The left outer wing of a survey drone comes off for transport. This rib ends the foam centre wing there and receives the panel. It works outdoors in full sun.

Datum: x right, y to the nose, z up, in mm.
- The joint face is at x −304; the foam ends at x −295.
- Wing section at the joint: y 72 to −178, z 75 to 111.
- Two carbon tubes end flush in the joint face, both at z 89: 16 in diameter at y 0, and 8 at y −80. They carry the wing's bending; a spar of 14 and a pin of 6 cross the joint in their bores.
- The panel has a tongue, 12 wide and 4 thick, centred at y −42, z 98. It reaches 8.5 past the joint face, with a hole for an M3 screw at x −299.5.
- A servo socket, 10.4 x 5.2, passes at y −19, z 89.
- If someone lifts the aircraft by this wing, 47 N pulls on the tongue.
- 300 a year.

The tubes take the bending, so the rib only has to place them, close the foam and hold the lock. I print it in ASA, which stands sunlight, with the joint face on the bed so that the face comes out flat.

It is a shell: a 1.2 mm face and a rim, hollow toward the foam. The rim is about 1 mm thick ahead of the large tube and grows to 4 mm near the trailing edge. Each tube has a collar with a wall of about 2 mm and a web to the skin. The tube holes have 0.2 mm of play and a bevel on the inner side, where the tubes enter.

The tongue's slot is 0.35 mm larger all round, with a flared mouth, so the tubes place the wing and the tongue doesn't fight them. Above it is a roof 5 mm thick with a 4 mm hole for a threaded insert. The screw comes from above, its head sunk below the skin, and stands through the tongue as a pin. Its tip reaches into a 3.4 mm hole below the slot, so a pull of 47 N can't lean it far. Three slots lighten the face.

The model, in build123d:

```python
"""Left joint rib."""

import functools
import math
from bisect import bisect
from build123d import *

PRINT_PLAY = 0.2
M3_CLEAR = 3.4
M3_INSERT = 4
LEAD_IN = 0.4
CHORD_Z = 89  # trailing edge and spars
RIB_X = 295
JOINT_X = 304
CENTRE_WING = [(100, 90, -210, 119, 69.5, CHORD_Z), (JOINT_X, 72, -178, 111, 75, CHORD_Z)]
EDGE = 2.4
SLEEVE = (16, 14.2)
REAR_SPAR = (8, 6.1)
REAR_SPAR_Y = -80
RIB_WALL = 1.2
ROOT_WINDOWS = [((14, 52), 14), ((-72, -52), 18), ((-122, -88), 12)]  # ends, height
TONGUE_W = 12
TONGUE_T = 4
TONGUE_TIP = 4
TONGUE_PLAY = 0.35
SLOT_LEAD_IN = 0.6
SLOT_ROOF = 5
LOCK_SEAT = TONGUE_T / 2 + TONGUE_PLAY + SLOT_ROOF  # of the screw's head
WING_LOCK = (RIB_X + 4.5, -42, 98)  # middle of the tongue, on the screw's axis
WING_PLUG_Y = -19
SOCKET = (15, 10.4, 5.2)


def slab(xs, ys, zs):
    """A box between two values of each of x, y and z."""
    low = [min(pair) for pair in (xs, ys, zs)]
    return Solid.make_box(*(abs(b - a) for a, b in (xs, ys, zs)), Plane(low))


def rod(d, start, end):
    way = Vector(end) - Vector(start)
    return Solid.make_cylinder(d / 2, way.length, Plane(start, z_dir=way))


def about(middle, size):
    return middle - size / 2, middle + size / 2


def row_at(rows, at):
    """The row at any station, on curves that pass through the given rows and never overshoot them."""
    k = min(max(bisect([r[0] for r in rows], at) - 1, 0), len(rows) - 2)

    def rate(i):
        return [(b - a) / (rows[i + 1][0] - rows[i][0]) for a, b in zip(rows[i], rows[i + 1])]

    def slope(i):
        if i in (0, len(rows) - 1):
            return rate(min(i, len(rows) - 2))
        return [2 * p * q / (p + q) if p * q > 0 else 0 for p, q in zip(rate(i - 1), rate(i))]

    h = rows[k + 1][0] - rows[k][0]
    t = (at - rows[k][0]) / h
    return [(1 + 2 * t) * (1 - t) ** 2 * a + t * (1 - t) ** 2 * h * p + t * t * (3 - 2 * t) * b + t * t * (t - 1) * h * q
            for a, b, p, q in zip(rows[k], rows[k + 1], slope(k), slope(k + 1))]


def foil_height(u, depth, edge=EDGE):
    """The NACA four-digit thickness line at the fraction u of the chord, opened to a blunt trailing edge."""
    return (depth - 0.15 * edge) * (2.969 * u ** 0.5 - 1.26 * u - 3.516 * u ** 2 + 2.843 * u ** 3 - 1.036 * u ** 4) + u * edge / 2


def foil_points(x, nose, tail, top, bottom, mid, edge=EDGE, count=9):
    """An aerofoil, from the trailing edge over the top and back."""
    points = []
    for k in range(-count, count + 1):
        u = (1 - math.cos(0.75 * math.pi * k / count)) / (1 - math.cos(0.75 * math.pi))
        points.append(Vector(x, nose + (tail - nose) * u, mid + math.copysign(foil_height(u, top - mid if k < 0 else mid - bottom, edge), -k)))
    return points


def closed(points):
    return Wire([Edge.make_spline(points, parameters=list(range(len(points)))), Edge.make_line(points[-1], points[0])])


def foil(*row, **shape):
    return closed(foil_points(*row, **shape))


FORE = (0, 1, 0)
RIGHT = (1, 0, 0)


def plug_window(x_ends, y, z, size, play=PRINT_PLAY):
    return slab(x_ends, about(y, size[1] + play), about(z, size[2] + play))


def root_windows():
    """Lightening holes through the joint face."""
    with BuildSketch(Plane.YZ.offset(JOINT_X)) as windows:
        for ys, height in ROOT_WINDOWS:
            with Locations((sum(ys) / 2, CHORD_Z + 2)):
                SlotOverall(ys[1] - ys[0], height)
    return windows.sketch


def lock_cuts(lock, joint):
    """The tongue's slot with its lead-in, the insert's seat in the roof, and the way for the screw."""
    x, y, z = lock

    def mouth(at, play):
        return Wire.make_rect(TONGUE_W + 2 * play, TONGUE_T + 2 * play, Plane((at, y, z), FORE, RIGHT))

    flare = Solid.make_loft([mouth(joint - SLOT_LEAD_IN, TONGUE_PLAY), mouth(joint, TONGUE_PLAY + SLOT_LEAD_IN)], ruled=True)
    return [Solid.extrude(Face(mouth(joint, TONGUE_PLAY)), (x - TONGUE_TIP - 0.6 - joint, 0, 0)), flare,
            rod(M3_CLEAR, (x, y, z - 7), (x, y, z)), rod(M3_INSERT, (x, y, z), (x, y, z + LOCK_SEAT)), rod(6.2, (x, y, z + LOCK_SEAT), (x, y, z + 30))]


def lead_in(d, mouth, way):
    return Solid.make_cone(d / 2 + LEAD_IN, d / 2, LEAD_IN, Plane(mouth, z_dir=way))


@functools.cache
def make_right_joint_rib():
    ends = (RIB_X - 1, JOINT_X + 1)
    _, nose, tail, top, bottom, mid = row_at(CENTRE_WING, JOINT_X)
    with BuildPart() as inside:  # hollow toward the foam
        add(Solid.extrude(Face(foil(ends[0], nose - 2 * RIB_WALL, tail + 18, top - RIB_WALL, bottom + RIB_WALL, mid, edge=1)), (JOINT_X - RIB_WALL - ends[0], 0, 0)))
        for y, d in ((0, SLEEVE[0]), (REAR_SPAR_Y, REAR_SPAR[0])):  # a collar and a web for each spar
            add([rod(d + 4.5, (ends[0], y, CHORD_Z), (ends[1], y, CHORD_Z)), slab(ends, about(y, 2 * RIB_WALL), (60, 120))], mode=Mode.SUBTRACT)
        add([slab(ends, about(WING_LOCK[1], TONGUE_W + 4), (CHORD_Z + 3, 120)), slab(ends, about(WING_PLUG_Y, SOCKET[1] + 3), about(CHORD_Z, SOCKET[2] + 3))], mode=Mode.SUBTRACT)
    with BuildPart() as rib:
        loft([Face(foil(*row_at(CENTRE_WING, x))) for x in (RIB_X, JOINT_X)], ruled=True)
        add(inside.part, mode=Mode.SUBTRACT)
        add([rod(d + PRINT_PLAY, (ends[0], y, CHORD_Z), (ends[1], y, CHORD_Z)) for y, d in ((0, SLEEVE[0]), (REAR_SPAR_Y, REAR_SPAR[0]))], mode=Mode.SUBTRACT)
        add([lead_in(d + PRINT_PLAY, (RIB_X, y, CHORD_Z), RIGHT) for y, d in ((0, SLEEVE[0]), (REAR_SPAR_Y, REAR_SPAR[0]))], mode=Mode.SUBTRACT)
        add([plug_window(ends, WING_PLUG_Y, CHORD_Z, SOCKET), *lock_cuts(WING_LOCK, JOINT_X)], mode=Mode.SUBTRACT)
        extrude(root_windows(), -RIB_WALL, mode=Mode.SUBTRACT)
    return rib.part


right = make_right_joint_rib()

with BuildPart() as left:
    add(right.mirror(Plane.YZ), clean=False)

result = left.part
```
